- It closes the end of a link pin on a model crane's boom and keeps a 2 mm link from sliding off.
- Pin: 5 mm diameter, tapped M3 × 6 deep in its end. Datum: the pin's end face, which stands 0.2 mm proud of the link.
- The link's eye is 9 mm across, and the link must keep turning freely.
- A boom tube passes 3.3 mm from the datum, and the collar on its mouth 1.8 mm. Side play in the boom's joints can bring both 0.2 mm nearer. Neither must touch.
- Axial load is small; the joint swings and shakes.
- It stays visible and unpainted, and is undone with a hand tool when the links are changed.
- Needed: 2,400 a year.

A standard M3 cap screw has a head 3 mm high, which would strike the passing collar by 1.2 mm. A head 1.5 mm high would leave 0.3 mm. That is not enough: the pin is 32.8 mm long and carries 30.8 mm of links, spacers and rod eye, so it can slide 1 mm either way. With the boom's 0.2 mm of side play that makes 1.2 mm, so such a head could rub on the collar. This cap's head is therefore 1 mm high, which leaves 0.8 mm to the collar and 0.4 mm of head under the slot. Against 1.2 mm of play that is still 0.4 mm short, so the link pin's designer is asked to have the pin fixed in the rod eye with medium retaining compound, so that it no longer slides. Then 0.6 mm is left with the boom's side play taken up. The lift cylinder can lean sideways by about 0.5 mm at the eye, so the gap must still be tried on the first crane, with the folded boom raised and pushed sideways.

It is turned from stainless 303, which stays bright without paint. The head is 8 mm across, so it covers the link by 1.5 mm all round the pin and still lies within the 9 mm eye. It tightens against the pin's end face and not against the link, so the 0.2 mm of play remains.

The stud is 4.5 mm long. A 1 mm relief under the head lets it seat squarely, and about 3 mm of M3 thread follows, secured with thread locker.

A slot 1 mm wide and 0.6 mm deep across the head takes a screwdriver.

The part in build123d (millimetres):

```python
"""Pin cap."""

import math
from build123d import *

SLOT_W = 1
CAP_SLOT = 0.6
CAP_D = 8
CAP_T = 1  # the boom's collar passes 1.8 from the pin's end
RELIEF = 1


def outline(*corners):
    """A face inside corners (x, y) or (x, y, radius)."""
    points, stretches = [Vector(c[0], c[1]) for c in corners], []
    for k, corner in enumerate(corners):
        p, r = points[k], corner[2] if len(corner) > 2 else 0
        a, b = (points[k - 1] - p).normalized(), (points[(k + 1) % len(points)] - p).normalized()
        half = math.radians(a.get_angle(b)) / 2
        stretches.append((p + a * (r / math.tan(half)), p + (a + b).normalized() * (r / math.sin(half) - r), p + b * (r / math.tan(half))) if r else (p, p, p))
    return closed(stretches)


def closed(stretches):
    """Arcs (start, middle, end), joined by lines to a face."""
    edges = []
    for (a, m, b), (following, _, _) in zip(stretches, stretches[1:] + stretches[:1]):
        if (b - a).length > 1e-6:
            edges.append(Edge.make_three_point_arc(a, m, b))
        if (following - b).length > 1e-6:
            edges.append(Edge.make_line(b, following))
    face = Face(Wire(edges))
    return face if face.normal_at().Z > 0 else -face


def turned(*profile, mode=Mode.ADD):
    """Revolves a profile of (radius, z) about Z."""
    revolve(Plane.XZ * outline(*profile), Axis.Z, mode=mode)


def block(x0, x1, y0, y1, z0, z1, mode=Mode.ADD):
    with Locations(((x0 + x1) / 2, (y0 + y1) / 2, (z0 + z1) / 2)):
        Box(abs(x1 - x0), abs(y1 - y0), abs(z1 - z0), mode=mode)


r = CAP_D / 2
with BuildPart() as part:
    turned((0, CAP_T), (r - 0.5, CAP_T), (r, CAP_T - 0.5), (r, 0), (1.15, 0), (1.15, -RELIEF), (1.5, -RELIEF), (1.5, -4.2), (1.2, -4.5), (0, -4.5))
    block(-r, r, -SLOT_W / 2, SLOT_W / 2, CAP_T - CAP_SLOT, CAP_T, Mode.SUBTRACT)

result = part.part
```
